The turning mast of a lift-assist arm sits over a round bearing housing, and I need the piece that seats one on the other. It is used at two levels, 105 and 265 mm above the pedestal's top face.

The mast is a square steel tube, 161.9 inside with 8 mm inside corners, not true enough to seat on. The housing is 134.7 in diameter, with full-diameter lands from 86 to 127 and from 243 to 318 mm. At each level the housing has an M16 tapped hole on the side where the load presses, and opposite it a blind hole, 16.5 wide and 9.5 deep. The mast's wall has 16.5 holes in line with both.

The arm's moment is 7.3 kN m. Nothing may pull the housing out of round, because bearing cups sit in it. Dry hall. We need 80 a year.

Over the 160 mm between levels, the moment becomes 7.3 / 0.16 = 46 kN at each. A square plate with a round bore fills the space between tube and housing. I choose 25.4 mm S355, which puts 46,000 / (135 x 25.4) = 13 MPa on the bore.

The square is 161.6, leaving 0.3 for fitting into the tube. The outline is plasma-cut about 2 mm oversize, since plasma can't hold 0.3 in this plate, and ground to suit the tube. The bore is milled to 135, 0.3 over the housing. Its mouth is chamfered by 0.6 on the underside, where the housing enters as the mast is lowered: with only 0.15 of play a side, a sharp edge there would catch. The ring is welded in with the chamfer facing down. A mandrel through both rings lines up their bores for welding.

On the pressed side a plain 16.5 hole lets a bolt draw housing, ring and mast together. The opposite hole is tapped M16 in the ring itself, so the second bolt stands free in the housing's blind hole and can't distort it. Both are made together with the mast after welding. The ring is only 13.3 thick at mid-side, and 4.5 mm remains above and below the plain hole. That is its weakest place.

The model, in build123d:

```python
"""Mast ring. z = 0 is its underside; its middle, z = 12.7, stands 105 or 265 above the pedestal's top face.
The pressed side is +x: toward the arm at 105, away from it at 265."""

import math
from typing import NamedTuple
from build123d import *

T8 = 7.94
T25 = 25.4
LEAD_IN = 0.6  # chamfer at the mouth of a seat
FIT_UP = 0.3  # play of a piece that is set into another for welding
COARSE = {4: 0.7, 5: 0.8, 6: 1, 8: 1.25, 10: 1.5, 12: 1.75, 16: 2, 20: 2.5}
UP = (0, 0, 1)
DOWN = (0, 0, -1)
STANDING = (Align.CENTER, Align.CENTER, Align.MIN)


class Bore(NamedTuple):
    """A round hole. how: cut (with the outline), drill, tap, ream, mill or bore. sink: the diameter of its countersink."""
    how: str
    d: float
    at: tuple
    along: tuple
    depth: float
    pitch: float = 0
    sink: float = 0
    blind: bool = False

    @property
    def pilot_depth(self):
        return self.depth + 3 * self.pitch * self.blind

    @property
    def pilot_d(self):
        return {"tap": round(self.d - self.pitch + 0.01, 1), "ream": round(self.d - (0.3 if self.d <= 13 else 0.5), 1)}.get(self.how, self.d)


def bores(how, d, points, along, depth, pitch=None, sink=0, blind=False):
    pitch = (pitch or COARSE[d]) if how == "tap" else 0
    sink = sink or (d + 2 * LEAD_IN if how in ("ream", "bore") else 0)
    return [Bore(how, d, tuple(p), tuple(along), depth, pitch, sink, blind) for p in points]


def through(how, d, points, t, below=False, **more):
    """Holes through a plate that lies from z = 0 to t, worked from above or from below."""
    return bores(how, d, [(x, y, 0 if below else t) for x, y in points], UP if below else DOWN, t, **more)


def sin(angle):
    return math.sin(math.radians(angle))


def cos(angle):
    return math.cos(math.radians(angle))


def polar(r, angle, centre=(0, 0)):
    return centre[0] + r * cos(angle), centre[1] + r * sin(angle)


def facing(origin, z_dir):
    return Plane(origin=origin, z_dir=z_dir).location


def radial(how, d, r, angles, z, depth, **more):
    """Holes toward the z axis, starting at distance r from it."""
    return [h for a in angles for h in bores(how, d, [(*polar(r, a), z)], (*polar(-1, a), 0), depth, **more)]


COLUMN, COLUMN_R = 177.8, 16  # square tube of pedestal and mast
RING_SIDE = COLUMN - 2 * T8 - FIT_UP
RING_BORE = 135
MAST_HOLE_D = 16.5
MAST_RING_HOLES = (through("mill", RING_BORE, [(0, 0)], T25, below=True, sink=RING_BORE + 2 * LEAD_IN)  # the housing enters from below
                   + [h for how, d, angle in (("drill", MAST_HOLE_D, 0), ("tap", 16, 180)) for h in radial(how, d, RING_SIDE / 2, [angle], T25 / 2, (RING_SIDE - RING_BORE) / 2 + 1)])


def add_holes(holes):
    for h in holes:
        with Locations(facing(h.at, h.along)):
            Cylinder(h.d / 2, h.depth, align=STANDING, mode=Mode.SUBTRACT)
            if h.sink:
                Cone(h.sink / 2, h.d / 2 - 0.1, (h.sink - h.d) / 2 + 0.1, align=STANDING, mode=Mode.SUBTRACT)
            if h.blind:
                Cylinder(h.pilot_d / 2, h.pilot_depth, align=STANDING, mode=Mode.SUBTRACT)
                with Locations((0, 0, h.pilot_depth)):
                    Cone(h.pilot_d / 2, 0, 0.3 * h.pilot_d, align=STANDING, mode=Mode.SUBTRACT)


w = RING_SIDE
h = RING_SIDE
r = COLUMN_R - T8
t = T25
holes = MAST_RING_HOLES
centre = (0, 0)

with BuildPart() as piece:
    with BuildSketch():
        with Locations(centre):
            RectangleRounded(w, h, r)
    extrude(amount=t)
    add_holes(holes)

result = piece.part
```
